A fixed wheel axle, 25 mm in diameter, lies in a bored aluminium carrier and has a flat on its underside, 10 mm below its centre and 15 mm wide. This part presses on that flat from below and stops the axle from turning under the hub motor's 25 N m peak. The carrier is 40 mm wide along the axle. It offers four M6 threads, 19 mm apart along the axle and 38 mm across it, and its underside lies 0.5 mm above the flat. The flat ends in a step 17 mm outboard of the carrier's middle, and this step stops against the part's edge. Technicians undo the part to change a wheel on a robot that works on damp floors. Yearly need: 200.

Four M6 screws at 6 N m pull with about 5 kN each, so 20 kN presses on the flat. The motor's 25 N m shifts that force by only 1.25 mm. The 15 mm flat stays in full contact up to 2.5 mm, so the axle cannot rock.

The same force bends the clamp between its screws. In the middle the moment is 10 kN x (19 - 3.7) mm = 153 N m. A block 34 mm wide and 10 mm thick then sees 270 MPa. That rules out S235, and 8 mm would give 420 MPa, so I use 10 mm S355.

The shape is a plain 34 x 54 mm rectangle with R 3 corners, laser-cut, with four 6.6 mm holes drilled in a jig. It has no step or groove: the 0.5 mm gap to the carrier ensures that it bears on the axle alone. Zinc plating suits the damp.

CAD program (build123d, mm):

```python
"""Axle clamp."""

from build123d import *

CLEAR = {3: 3.4, 4: 4.5, 5: 5.5, 6: 6.6, 8: 9}
CLAMP_SIZE = (34, 54, 10)
CLAMP_SCREWS = (19, 38)
SIDES = (-1, 1)  # either side of the middle


def grid(across, along, x=0, y=0):
    """The four corners of a bolt pattern."""
    return [(x + i * across / 2, y + j * along / 2) for i in SIDES for j in SIDES]


with BuildPart() as clamp:
    with BuildSketch():
        RectangleRounded(*CLAMP_SIZE[:2], 3)
    extrude(amount=CLAMP_SIZE[2])
    with Locations(*grid(*CLAMP_SCREWS)):
        Hole(CLEAR[6] / 2)

result = clamp.part
```
